One lifting carriage per machine, 600 a year, carries a rotating head and its indexing drive. Datum: the head shaft's axis, x forward.

- Guide bushes, 22 mm outside, at y ±78.
- Shaft: two stacked 6004 bearings (42 x 12 mm), flush with the top.
- Lift nut at x -75: 26 mm body, 52 mm flange below. Headed 6.35 mm pins at y ±20 carry 10 mm springs, 20 mm long fitted, which push the carriage off the flange.
- Index motor from below at x 60: 36 mm diameter, 14 mm spigot, four M3 on a 26 mm circle.
- M5x0.5 sensors, adjustable in height: at radius 26.5 (15°), at radius 34.5 (180°), and at x -93.5.
- Slip ring below, M4 at y ±30; position sensor on top, M3 at x 76, y 15.
- Washers that retain the bearings, on top: M4 at y ±25.5.
- On the flanks at x 18, half-way up: lift flag, M4 at y 60; lead plate, M4 at y -46 and -61.
- Two clips for leads, M3: at x 47, y 28, 11.5 mm above the underside, and at x -51, y -28, half-way up.
- It must pass a 209 mm bore round the shaft.
- Load: 210 N, and 850 N in a jam. Shaft and rods must stay parallel.

Everything here depends on parallel seats at true distances, so the piece is milled from 6061 plate, with the seats for bearings, bushes and nut bored from above in one set-up.

Two bearings of 12 mm on a 4 mm lip make the thickness 28 mm. Strength does not decide it: in a jam, 850 N at 54 mm from the bearing's edge bends a 56 x 28 mm section by 6 MPa.

The plan is a cross. One arm, 56 mm wide, runs from the nut to the motor; the other, 36 mm wide, reaches the rods. The nut's end reaches 103 mm from the shaft and so clears the bore by 1.5 mm.

The motor sits in a 37 mm pocket under a 6 mm web. The nut's hole is 26.4 mm, so the nut can leave freely. Spring seats are 20 mm deep, which lets the carriage rest flat on the flange. The sensor holes are threaded for 10 mm and cleared beyond that, for setting by turning.

The model, in CadQuery:

```python
"""Carriage."""

import math
import cadquery as cq


def polar(radius, angle):
    return radius * math.cos(math.radians(angle)), radius * math.sin(math.radians(angle))


def tan(angle):
    return math.tan(math.radians(angle))


UP, DOWN = (0, 0, 1), (0, 0, -1)
FRONT = (1, 0, 0)
LEFT, RIGHT = (0, -1, 0), (0, 1, 0)
SIDES = (-1, 1)
PITCH = {3: 0.5, 4: 0.7}
CLEAR = {3: 3.4, 5: 5.5}
LEAD_IN = 0.4
M3_BLIND = (3, 8)
M4_BLIND = (4, 10)
STATIONS = 12
STEP = 360 / STATIONS
ROD_Y = 78
RODS = [(0, s * ROD_Y) for s in SIDES]
CARRIAGE_T = 28
ARM_X_W = 56
ARM_Y_W = 36
CARRIAGE_FILLET = 10
SLIDE_D = 22
BEARING_D = 42
BEARING_W = 12
BEARING_LIP = 36
RETAINER_R = 25.5
RETAINERS = [((0, s * RETAINER_R, CARRIAGE_T), UP) for s in SIDES]
SENSOR_HOLE = 15
LIFT_FLAG = ((ARM_Y_W / 2, 60, CARRIAGE_T / 2), FRONT)
STEP_SENSOR = ((76, SENSOR_HOLE, CARRIAGE_T), UP)
VANE_R = 34.5
HOME_R = 26.5
BARREL_TAP = 10
FLAG_SENSORS = [polar(HOME_R, STEP / 2), polar(VANE_R, 180)]
SLIP_PITCH = 60
SLIP_SPACERS = [((0, s * SLIP_PITCH / 2, 0), DOWN) for s in SIDES]
LEAD_PLATE_SCREWS = [((ARM_Y_W / 2, y, CARRIAGE_T / 2), FRONT) for y in (-46, -61)]
LEAD_CLIP_SCREW = 7
CLIP_X, CLIP_Y = polar(LEAD_CLIP_SCREW, 225)
LEAD_CLIPS = [
    ((52 + CLIP_X, ARM_X_W / 2, 6.5 - CLIP_Y), RIGHT),
    ((-58 + LEAD_CLIP_SCREW, -ARM_X_W / 2, CARRIAGE_T / 2), LEFT),
]  # for the step and nut sensors' leads
JACK_X = -75
NUT_D = 26
NUT_SEAT = NUT_D + 0.4
COUNTERSINK = 6.8
NUT_PINS = [(JACK_X, s * 20) for s in SIDES]
NUT_PIN_HOLE = 7
NUT_SPRING_L = 20
NUT_SPRING_SEAT = 10.5
NUT_SENSOR = (JACK_X - 18.5, 0)
GENEVA_C = 60
INDEX_POCKET = 37
INDEX_WEB = 6
INDEX_SPIGOT = 14


def bore(d, z0, z1, at=((0, 0),)):
    return cq.Workplane("XY", origin=(0, 0, z0)).pushPoints(at).circle(d / 2).extrude(z1 - z0)


def turned(points):
    """Revolves an outline of (radius, z) about the z axis."""
    return cq.Workplane("XZ").polyline(points).close().revolve(360, (0, 0, 0), (0, 1, 0))


def blind(d, depth):
    """A drilled hole with the drill's point."""
    return turned([(0, 0.5), (0, -depth - d / 2 / tan(59)), (d / 2, -depth), (d / 2, 0.5)])


def tapped(d, depth):
    """A blind thread over its tap hole, which is three pitches deeper."""
    r = round(d - PITCH[d], 1) / 2
    bottom = depth + 3 * PITCH[d]
    return turned([(0, 0.5), (0, -bottom - r / tan(59)), (r, -bottom), (r, -depth), (d / 2, -depth), (d / 2, 0.5)])


def cut_at(body, tool, places):
    """Cuts the tool at each (origin, outward direction)."""
    for origin, normal in places:
        body = body.cut(tool.val().moved(cq.Location(cq.Plane(origin=origin, normal=normal))))
    return body


BARREL_SEATS = [((*NUT_SENSOR, 0), DOWN), *[((*p, CARRIAGE_T), UP) for p in FLAG_SENSORS]]  # counterbored from the sensing end
CARRIAGE_M4 = RETAINERS + SLIP_SPACERS + [LIFT_FLAG] + LEAD_PLATE_SCREWS
CARRIAGE_M3 = [STEP_SENSOR] + LEAD_CLIPS

part = (
    cq.Workplane("XY")
    .center((JACK_X + GENEVA_C) / 2, 0)
    .slot2D(GENEVA_C - JACK_X + ARM_X_W, ARM_X_W)
    .extrude(CARRIAGE_T)
    .union(cq.Workplane("XY").slot2D(2 * ROD_Y + ARM_Y_W, ARM_Y_W, 90).extrude(CARRIAGE_T))
    .edges("|Z")
    .edges(cq.selectors.BoxSelector(
        (-ARM_Y_W / 2 - 1, -ARM_X_W / 2 - 1, -1),
        (ARM_Y_W / 2 + 1, ARM_X_W / 2 + 1, CARRIAGE_T + 1),
    ))
    .fillet(CARRIAGE_FILLET)
)

part = (
    part.cut(bore(BEARING_LIP, 0, CARRIAGE_T))
    .cut(bore(BEARING_D, CARRIAGE_T - 2 * BEARING_W, CARRIAGE_T))
    .edges(cq.selectors.NearestToPointSelector((0, 0, CARRIAGE_T)))
    .chamfer(LEAD_IN)
    .cut(bore(SLIDE_D, 0, CARRIAGE_T, RODS))
    .cut(bore(NUT_SEAT, 0, CARRIAGE_T, [(JACK_X, 0)]))
    .cut(bore(NUT_PIN_HOLE, 0, CARRIAGE_T, NUT_PINS))
    .cut(bore(NUT_SPRING_SEAT, 0, NUT_SPRING_L, NUT_PINS))
    .cut(bore(5, 0, CARRIAGE_T, [NUT_SENSOR, *FLAG_SENSORS]))
)
part = cut_at(part, blind(CLEAR[5], CARRIAGE_T - BARREL_TAP), BARREL_SEATS)

part = (
    part.cut(bore(INDEX_POCKET, 0, CARRIAGE_T - INDEX_WEB, [(GENEVA_C, 0)]))
    .cut(bore(INDEX_SPIGOT, 0, CARRIAGE_T, [(GENEVA_C, 0)]))
    .faces(">Z")
    .workplane(origin=(GENEVA_C, 0, CARRIAGE_T))
    .polarArray(13, 45, 360, 4)
    .cskHole(CLEAR[3], COUNTERSINK, 90)
)
part = cut_at(part, tapped(*M4_BLIND), CARRIAGE_M4)
part = cut_at(part, tapped(*M3_BLIND), CARRIAGE_M3)

result = part
```
